A user draws a full file out of a tight row with one finger through a hole in its spine. This part lines that hole, so that the layered cover doesn't fray or tear. The punched hole is 26.4 mm across, through 2.48 mm of film, greyboard and paper. The finger needs an opening of at least 22 mm with no sharp edge on either side. The part may stand out from the spine by 1.5 mm at most. The load is the weight of the full file, 30 N, in any direction across the hole; 2,000,000 are needed each year.

Thin drawn steel takes the least from the opening. With 0.4 mm DC01 the wall is 26.0 mm outside, which leaves 0.2 mm all round in the hole, and 25.2 mm inside for the finger.

The ring is blanked, drawn, pierced and nickel plated. Its outer flange is 30 mm across and laps the film by 1.8 mm. The flange rises to a rounded crown about 0.8 mm high and slopes back to the cover, so a finger meets a curve and not a raw edge.

The inner end of the wall is rolled outward in assembly to a rim 29.2 mm across, which clamps all the layers without glue. A pull of 30 N spreads over 26 x 2.2 mm of board edge, about 0.5 MPa.

The part in CadQuery (millimetres):

```python
"""Finger ring."""

import math

import cadquery as cq

FILM, BOARD, PAPER = 0.08, 2.2, 0.2  # PP wrap, greyboard and its lining
COVER = FILM + BOARD + PAPER
EYELET_T, EYELET_FLANGE, EYELET_CROWN, EYELET_R = 0.4, 2.4, 0.9, 0.7
EYELET_RIM = 1.8
RING_D = 30


def eyelet_section(width, depth=COVER + EYELET_T / 2, rim=EYELET_RIM):
    """Section (radius, z) of an eyelet: sloping flange, wall and flat rim, with rounded bends."""
    half = EYELET_T / 2
    edge = width / 2
    wall = edge - EYELET_FLANGE + half  # middle of the wall
    slope = math.atan2(EYELET_CROWN - half, edge - wall)

    # Both bends are centred at the same radius
    bend = wall + EYELET_R
    top = EYELET_CROWN - EYELET_R * (math.tan(slope) + 1 / math.cos(slope))
    bottom = -depth + EYELET_R
    outer, inner = EYELET_R + half, EYELET_R - half
    trim = half / math.cos(slope)  # half the height of the trimmed edge

    def on_flange(radius):
        return bend + radius * math.sin(slope), top + radius * math.cos(slope)

    return (
        cq.Workplane("XZ")
        .moveTo(edge, half + trim)
        .lineTo(*on_flange(outer))
        .tangentArcPoint((wall - half, top), relative=False)
        .lineTo(wall - half, bottom)
        .tangentArcPoint((bend, -depth - half), relative=False)
        .lineTo(wall + rim, -depth - half)
        .lineTo(wall + rim, -depth + half)
        .lineTo(bend, -depth + half)
        .tangentArcPoint((wall + half, bottom), relative=False)
        .lineTo(wall + half, top)
        .tangentArcPoint(on_flange(inner), relative=False)
        .lineTo(edge, half - trim)
        .close()
    )


result = eyelet_section(RING_D).revolve(360, (0, 0, 0), (0, 1, 0))
```
